Please design the pan that closes a shaker drive from below and stands on the press bed. Millimetres from the centre of the pan's underside, z up.
- Upper half: 138x262, joint at z22, IP62, 2 mm O-ring cord. Its room is x±62, y±110, widened to R49.5 round the motor and narrowed by R9.5 round the side screws.
- Screws M5x20 from below, 11.5 of thread above the joint: (±60,±121),(±62.5,-46),(±62.5,30).
- Dowels Ø5, 8 long below the joint: (-46,-122) locates; (46,122) only stops turning.
- Bed screws M6: (±34,±122).
- Motor (0.4,-72.1): bearing Ø16, z7–12, floating on a 1.6 mm wave washer.
- Crank (-10,-13): pin tip sweeps radius 19.5 down to z3.7; connecting rod from z6, as far right as x24; gear Ø102 from z18.
- Grease nipple M6 in the right side, to feed the gear's teeth from below.

We build 400 a year and won't pay for casting tools.

The pan is milled from 6061-T6 plate, since no casting tool is allowed, and anodised, with its seats masked.

The floor is 4 mm thick. Under the crank pin a 42 mm recess takes it to 3 mm, which leaves the tip 0.7 mm of air. A 30 mm boss carries the motor's lower bearing, with room for the wave washer beneath it.

The seal groove follows the room's outline, 2.8 wide and 1.5 deep, so the 2 mm cord is squeezed by a quarter. The locating dowel enters a round hole of 5.03. The other enters a slot of 5.05 x 7 that points at the first, so the long distance between them needn't be held.

A 12 mm rib on the floor holds the 3 mm grease duct. It rises to 1 mm below the gear, and the duct opens right under the teeth. Screw heads sink into 10 mm counterbores.

CAD program (build123d, mm):

```python
"""Lower housing."""

import math
from build123d import *

def polar(radius, angle, centre=(0, 0)):
    return (centre[0] + radius * math.cos(math.radians(angle)), centre[1] + radius * math.sin(math.radians(angle)))


def heading(a, b):
    return math.degrees(math.atan2(b[1] - a[1], b[0] - a[0]))


def corners(x, y):
    return [(-x, -y), (x, -y), (x, y), (-x, y)]


WIDTH = 138
LENGTH = 262
SPLIT = 22
LEAD_IN, SEAM = 0.5, 0.2  # chamfers: on outer edges and seats; at the split
FLOOR = 4
CAVITY_X, CAVITY_Y, CAVITY_R, NOSE_R, POCKET_R = 62, 110, 8, 49.5, 6.5
BED_HOLES = corners(34, 122)
BED_HOLE_D = 6.6
SIDE_SCREWS = [(x, y) for x in (-62.5, 62.5) for y in (-46, 30)]
CASE_SCREWS = corners(60, 121) + SIDE_SCREWS
CASE_HOLE_D = 5.5
CASE_BORE_D = 10
CASE_SEAT = 12
CASE_BOSS_R = 9.5
DOWELS = [(-46, -122), (46, 122)]
DOWEL_D = 5
DOWEL_CLEAR = 0.03
DOWEL_DEPTH = 9
DOWEL_SLOT_L, DOWEL_SLOT_W = 7, 5.05  # the far dowel only keeps the lower half from turning
SEAL_OFFSET = 3.5
SEAL_WIDTH = 2.8
SEAL_DEPTH = 1.5
GREASE_X, GREASE_Z, DUCT_D, RIB_W, RIB_TOP = 38.5, 10, 3, 12, 17
NIPPLE_WELL_D, NIPPLE_WELL_DEPTH, NIPPLE_THREAD = 12, 4, 8
PINION_BEARING = (8, 16, 5)  # small enough for the crank gear's teeth to pass it
MODULE = 1
PINION_TEETH = 20
GEAR_TEETH = 100
CRANK = (-10, -13)
SWEEP_D = 42
SWEEP_DEPTH = 1
MOTOR = polar(MODULE * (PINION_TEETH + GEAR_TEETH) / 2, -80, CRANK)
LOW_BEARING_Z = 7
WAVE_T = 1.6
MOTOR_BOSS_D = 30
PITCH = {3: 0.5, 4: 0.7, 5: 0.8, 6: 1}  # ISO metric coarse
ON_BASE = (Align.CENTER, Align.CENTER, Align.MIN)
NIPPLE_SEAT = Plane(origin=(WIDTH / 2 - NIPPLE_WELL_DEPTH, 0, GREASE_Z), x_dir=(0, 1, 0), z_dir=(1, 0, 0))


def cylinder(d, z0, z1, at=((0, 0),), on=Plane.XY, mode=Mode.ADD):
    """Round bosses between two heights over a plane."""
    with Locations(on.offset(min(z0, z1))), Locations(*at):
        Cylinder(d / 2, abs(z1 - z0), align=ON_BASE, mode=mode)


def bore(d, z0, z1, at=((0, 0),), on=Plane.XY):
    cylinder(d, z0, z1, at, on, Mode.SUBTRACT)


def pilot_depth(size, thread):
    """How deep the tap drill goes for that length of thread."""
    return thread + 3 * PITCH[size]


def tapped(size, z, thread, at=((0, 0),), on=Plane.XY):
    """Blind metric holes from height z; a negative length of thread runs downward."""
    bore(size, z, z + thread, at, on)
    bore(size - PITCH[size], z, z + math.copysign(pilot_depth(size, abs(thread)), thread), at, on)


def rims(builder, d, height, axis=Axis.Z):
    """The round edges of that diameter at that height."""
    found = builder.edges().filter_by(GeomType.CIRCLE).filter_by(lambda edge: abs(2 * edge.radius - d) < 1e-3)
    return found.filter_by_position(axis, height - 1e-3, height + 1e-3)


def sharp_corners(builder):
    """The vertices of a sketch at which its edges aren't tangent."""
    edges = builder.edges()
    def kinked(vertex):
        ways = [edge % end for edge in edges for end in (0, 1) if (edge @ end - Vector(vertex)).length < 1e-4]
        return len(ways) == 2 and ways[0].cross(ways[1]).length > 1e-3
    return builder.vertices().filter_by(kinked)


def at_height(z, sketch):
    return Plane.XY.offset(z) * sketch


def housing_outline():
    with BuildSketch() as outline:
        Rectangle(WIDTH, LENGTH)
        chamfer(outline.vertices(), LEAD_IN)
    return outline.sketch


def cavity_outline(grow=0):
    """The room inside both halves, which passes inside the side screws and round the motor; grown, the line of the seal."""
    with BuildSketch() as outline:
        RectangleRounded(2 * (CAVITY_X + grow), 2 * (CAVITY_Y + grow), CAVITY_R + grow)
        with Locations(*SIDE_SCREWS):
            Circle(CASE_BOSS_R - grow, mode=Mode.SUBTRACT)
        fillet(sharp_corners(outline), CAVITY_R + grow)
        with Locations(MOTOR):
            Circle(NOSE_R + grow)
        fillet(sharp_corners(outline), CAVITY_R - grow)
    return outline.sketch


def sump_outline():
    """The lower half's floor, round the rib of the grease duct."""
    with BuildSketch() as outline:
        add(cavity_outline())
        with Locations((WIDTH / 2, 0)):
            SlotCenterToCenter(WIDTH - 2 * GREASE_X, RIB_W, mode=Mode.SUBTRACT)
        fillet(sharp_corners(outline), POCKET_R)
    return outline.sketch


def dowel_slot():
    """For the far dowel. It points at the near one, so the dowels' distance is free."""
    with BuildSketch() as outline:
        with Locations(DOWELS[1]):
            SlotOverall(DOWEL_SLOT_L, DOWEL_SLOT_W, rotation=heading(*DOWELS))
    return outline.sketch


with BuildPart() as housing:
    extrude(housing_outline(), SPLIT)
    chamfer(housing.edges().group_by(Axis.Z)[0], LEAD_IN)
    chamfer(housing.edges().group_by(Axis.Z)[-1], SEAM)
    # Cavity, and room for the tip of the crank pin
    extrude(at_height(RIB_TOP, cavity_outline()), SPLIT, mode=Mode.SUBTRACT)
    extrude(at_height(FLOOR, sump_outline()), SPLIT, mode=Mode.SUBTRACT)
    bore(SWEEP_D, FLOOR - SWEEP_DEPTH, FLOOR, [CRANK])
    # Groove for the O-ring
    seal = cavity_outline(SEAL_OFFSET + SEAL_WIDTH / 2) - cavity_outline(SEAL_OFFSET - SEAL_WIDTH / 2)
    extrude(at_height(SPLIT - SEAL_DEPTH, seal), SEAL_DEPTH, mode=Mode.SUBTRACT)
    # H7 seat in which the motor's lower bearing, a 688, floats on a wave washer
    boss_top = LOW_BEARING_Z + PINION_BEARING[2]
    cylinder(MOTOR_BOSS_D, FLOOR, boss_top, [MOTOR])
    bore(PINION_BEARING[1], LOW_BEARING_Z - WAVE_T, boss_top, [MOTOR])
    chamfer(rims(housing, PINION_BEARING[1], boss_top), LEAD_IN)
    # M6 for a sunk grease nipple in the right side, and its duct, which ends under the gear's teeth
    bore(NIPPLE_WELL_D, 0, NIPPLE_WELL_DEPTH, on=NIPPLE_SEAT)
    tapped(6, 0, -NIPPLE_THREAD, on=NIPPLE_SEAT)
    bore(DUCT_D, 0, GREASE_X - NIPPLE_SEAT.origin.X, on=NIPPLE_SEAT)
    bore(DUCT_D, GREASE_Z - DUCT_D, RIB_TOP, [(GREASE_X, 0)])
    # Screws and dowels
    bore(BED_HOLE_D, 0, SPLIT, BED_HOLES)
    bore(CASE_HOLE_D, 0, SPLIT, CASE_SCREWS)
    bore(CASE_BORE_D, 0, CASE_SEAT, CASE_SCREWS)
    bore(DOWEL_D + DOWEL_CLEAR, SPLIT - DOWEL_DEPTH, SPLIT, DOWELS[:1])
    chamfer(rims(housing, DOWEL_D + DOWEL_CLEAR, SPLIT), LEAD_IN)
    extrude(at_height(SPLIT - DOWEL_DEPTH, dowel_slot()), DOWEL_DEPTH, mode=Mode.SUBTRACT)
    chamfer(housing.edges(Select.LAST).group_by(Axis.Z)[-1], LEAD_IN)

result = housing.part
```
